Each of a drone's eight motor pods ends in a white position lamp. Design its clear cover; we need 480 a year.

Datum: the pod's end face and its bore's axis. The pod is 37 mm across with a 31.8 mm bore. Toward the motor, its flange and the motor controller's case carry the end face on, flush, to 38 mm from the axis. Two M2.5 screws come in from its sides, opposite each other, 7 mm inside the end face, on a line level with the rotor's plane. They are threaded in the pod's wall and stand 2.5 mm into the bore. A foam seal on the end face is 1.35 mm thick when squeezed. The cover also holds the LED board, a disc of 34 mm, 1.6 mm thick, notched at both sides next to the screws, 8.8 mm wide and 4.2 mm deep.

The motor's turning rim overhangs the pod's end by 3 mm, at 44 mm from the axis. Outward there is free space, but the lamp shouldn't stick out more than 30 mm, since it gets knocked in transport. It must be visible from the side, in rain and sun.

A cover that gets knocked, must be clear and is needed 480 times a year is moulded polycarbonate, about 2 mm thick. It has to be a UV-stabilised grade, since the plain one yellows and turns brittle in the sun.

It is a dome 19 mm high, so light also leaves sideways. Its outline is a circle that swells toward the motor to about 31 mm from the axis, well short of the turning rim. The dome narrows outward, so it leaves the mould in a straight pull. The LED board sits in a 34.3 mm recess behind it. The rim is 3.2 mm high, twice the recess's depth, which leaves 2 mm of wall between the recess's corner and the rim's outer step. With a rim of 1.6 mm the two would end level and leave only 1.3 mm, too little for a cover that gets knocked.

Two tabs, 8 mm wide and 2 mm thick at the rim and 7.6 by 1.6 mm at their tips, reach 11 mm back from the rim, into the pod's bore, with 0.1 mm of play on each side at the rim and 0.3 mm at the tips. They take the side screws, so no screw shows on the front and the seal stays squeezed. Their 2.6 mm holes lie across the pull and are drilled after moulding, which saves two slides in the tool. The tabs' roots run up inside the dome, so that the core pulls straight, but they make the plastic about 4.7 mm thick there, and 5.5 mm where the rim surrounds them: sink marks or bubbles must be expected at the dome's two sides. The gate is at the rim, out of the light.

The part in CadQuery (millimetres):

```python
"""Lamp lens.

z = 0 is the back of its rim, 1.35 outside the pod's end face. z points outward along the bore's axis, y toward the motor, x toward a side screw.
POD_TO (the pod's end face) and LENS_SCREW_X (the side screws) are measured from the rotor's axis.
"""

import math
import cadquery as cq

TUBE_BORE = 31.8
SEAL_GAP = 1.35
POD_TO = 38
LENS_SCREW_X = 31
LENS_HOLE = 2.6
LENS_WALL, LENS_RIM = 2, 0.8
LENS_RIM_H = 3.2  # ends above the board's recess, to leave 2 of wall at its corner
LENS_ROWS = ((0, 18.5, 21, 9), (7, 18, 18.5, 8.5), (13, 15.5, 13, 7.5), (17, 11.5, 7.5, 6), (19, 7, 4, 4.5))  # z, radius, place and radius of the peak
TAB_W, TAB_L, TAB_T = 8, 11, 2
LAMP_D, BOARD_T = 34, 1.6
LENS_X = POD_TO + SEAL_GAP


def polar(r, angle):
    return (r * math.cos(math.radians(angle)), r * math.sin(math.radians(angle)))


def lobes(big, small, distance, plane):
    """A circle with a smaller one on the end of x, joined by tangents."""
    angle = math.degrees(math.acos((big - small) / distance))
    (ax, ay), (bx, by) = polar(big, angle), polar(small, angle)
    return (
        cq.Workplane(plane)
        .moveTo(ax, ay)
        .threePointArc((-big, 0), (ax, -ay))
        .lineTo(distance + bx, -by)
        .threePointArc((distance + small, 0), (distance + bx, by))
        .close()
    )


def lens_section(row, inset=0, z=None):
    height, r, peak, peak_r = row
    plane = cq.Plane(origin=(0, 0, height if z is None else z), xDir=(0, 1, 0), normal=(0, 0, 1))
    return lobes(r - inset, peak_r - inset, peak + 0.001 * inset, plane)


def lens_body(inset=0):
    rows = [lens_section(row, inset * (1 + 0.1 * k), row[0] - inset * k / (len(LENS_ROWS) - 1)) for k, row in enumerate(LENS_ROWS)]
    body = cq.Workplane(obj=cq.Solid.makeLoft([row.val() for row in rows]))
    if not inset:
        body = body.union(lens_section(LENS_ROWS[0], -LENS_RIM).extrude(LENS_RIM_H))
    return body


def lens_moulding():
    outside, inside = lens_body(), lens_body(LENS_WALL)
    tab_r = TUBE_BORE / 2 - 0.1
    tab_sides = (
        cq.Workplane("YZ")
        .polyline([(-TAB_W / 2 + 0.2, -TAB_L), (TAB_W / 2 - 0.2, -TAB_L), (TAB_W / 2 + 0.2, 13), (-TAB_W / 2 - 0.2, 13)])
        .close()
        .extrude(30, both=True)
    )
    tabs = (
        cq.Workplane("XZ")
        .polyline([(tab_r - 0.2, -TAB_L), (tab_r, 0), (tab_r, BOARD_T), (tab_r + 1, BOARD_T), (tab_r + 1, 6), (tab_r - 1.5, 12.5), (tab_r - TAB_T - 0.2, 12.5), (tab_r - TAB_T + 0.2, -TAB_L)])
        .close()
        .revolve(360, (0, 0, 0), (0, 1, 0))
        .intersect(tab_sides)
    )
    recess = cq.Workplane("XY").circle((LAMP_D + 0.3) / 2).extrude(BOARD_T)
    return outside.cut(inside).cut(recess).union(tabs)


moulding = lens_moulding()
screw_holes = cq.Workplane("YZ", origin=(-20, 0, LENS_SCREW_X - LENS_X)).circle(LENS_HOLE / 2).extrude(40)

result = moulding.cut(screw_holes)
```
